The robot's safety controller sits in a printed case on the deck, where it can get damp. I need the cover that closes it.

The case's mouth measures 130 × 122 mm outside, with 6 mm corner radii and a 4 mm wall. Measured from the middle of the mouth, there are screw columns at (±59, ±55) for 2.9 mm tapping screws. A collar 6 mm across stands 2 mm above the rim at each column, and your part stops on these. Between them lies a foam gasket, 3 mm thick when free, which must stay squeezed to about 2 mm all round. Squeezed so far, the foam pushes back with roughly 0.05 MPa. Nothing limits the height above the case.

It comes off for service now and then. Quantity: 200 a year.

What matters here is stiffness between the screws, which are up to 118 mm apart. The gasket covers about 2,000 mm², so it lifts the cover with some 100 N, or 0.2 N per millimetre of edge.

I use 3 mm 5052 aluminium sheet. Counting only a 30 mm strip along the edge, it bows by about 0.1 mm, and the gasket keeps nine tenths of its 1 mm squeeze. ABS of the same thickness is some thirty times softer: the foam would push it up until only about a quarter of the squeeze was left.

The outline follows the case, 130 × 122 mm with 6 mm corners, so the whole width of the gasket is covered. Four 3.4 mm holes pass the screws, and the flat underside lands on the collars. There is nothing to bend or thread, so laser cutting finishes the shape. Bare 5052 stands the damp.

The model, in build123d:

```python
"""Controller lid."""

import math
from build123d import *

SIDES = (1, -1)


def grid(a, b, about=(0, 0)):
    return [(about[0] + i * a, about[1] + j * b) for i in SIDES for j in SIDES]


SHEET = 3.04
CASE = (130, 122, 56)
CASE_R = 6
CASE_SCREWS = grid(CASE[0] / 2 - CASE_R, CASE[1] / 2 - CASE_R)
UP = (0, 0, 1)
CLEAR = {2: 2.4, 2.5: 2.9, 3: 3.4, 4: 4.5, 5: 5.5, 6: 6.6, 8: 9, 10: 11, 12: 13}


def outline(corners, plane=Plane.XY):
    """A face through corners (u, v) or (u, v, radius); a negative radius is a chamfer."""
    points, runs = [Vector(c[0], c[1]) for c in corners], []
    for k, corner in enumerate(corners):
        here, r = points[k], corner[2] if len(corner) > 2 else 0
        a, b = (points[k - 1] - here).normalized(), (points[(k + 1) % len(points)] - here).normalized()
        half = math.acos(max(-1, min(1, a.dot(b)))) / 2
        if r > 0:
            runs.append([here + a * (r / math.tan(half)), here + (a + b).normalized() * (r / math.sin(half) - r), here + b * (r / math.tan(half))])
        else:
            runs.append([here - a * r, here - b * r] if r else [here])
    edges = []
    for run, following in zip(runs, runs[1:] + runs[:1]):
        if len(run) > 1:
            edges.append(Edge.make_three_point_arc(*run) if len(run) == 3 else Edge.make_line(*run))
        if (following[0] - run[-1]).length > 1e-6:
            edges.append(Edge.make_line(run[-1], following[0]))
    return plane * Face(Wire(edges))


def panel(u0, u1, v0, v1, r=0, plane=Plane.XY):
    return outline([(u0, v0, r), (u1, v0, r), (u1, v1, r), (u0, v1, r)], plane)


def at_z(z):
    return Plane.XY.offset(z)


def turned(profile):
    """The body that a profile of (radius, z) corners sweeps about Z."""
    return Solid.revolve(outline(profile, Plane.XZ), 360, Axis.Z)


def plain(d, depth):
    return [(d / 2, 0), (d / 2, depth)]


def cleared(d, depth):
    return plain(CLEAR[d], depth)


def drill(points, way, profile):
    """Holes of a profile (radius, depth) from points along way, in the part being built."""
    tool = turned([(0, 0), *profile, (0, profile[-1][1])])
    add([Plane(point, z_dir=way) * tool for point in points], mode=Mode.SUBTRACT)


def level(points, z):
    return [(x, y, z) for x, y in points]


def case_outline(z):
    return panel(-CASE[0] / 2, CASE[0] / 2, -CASE[1] / 2, CASE[1] / 2, CASE_R, at_z(z))


with BuildPart() as lid:
    extrude(case_outline(0), SHEET, dir=UP)
    drill(level(CASE_SCREWS, 0), UP, cleared(3, SHEET))

result = lid.part
```
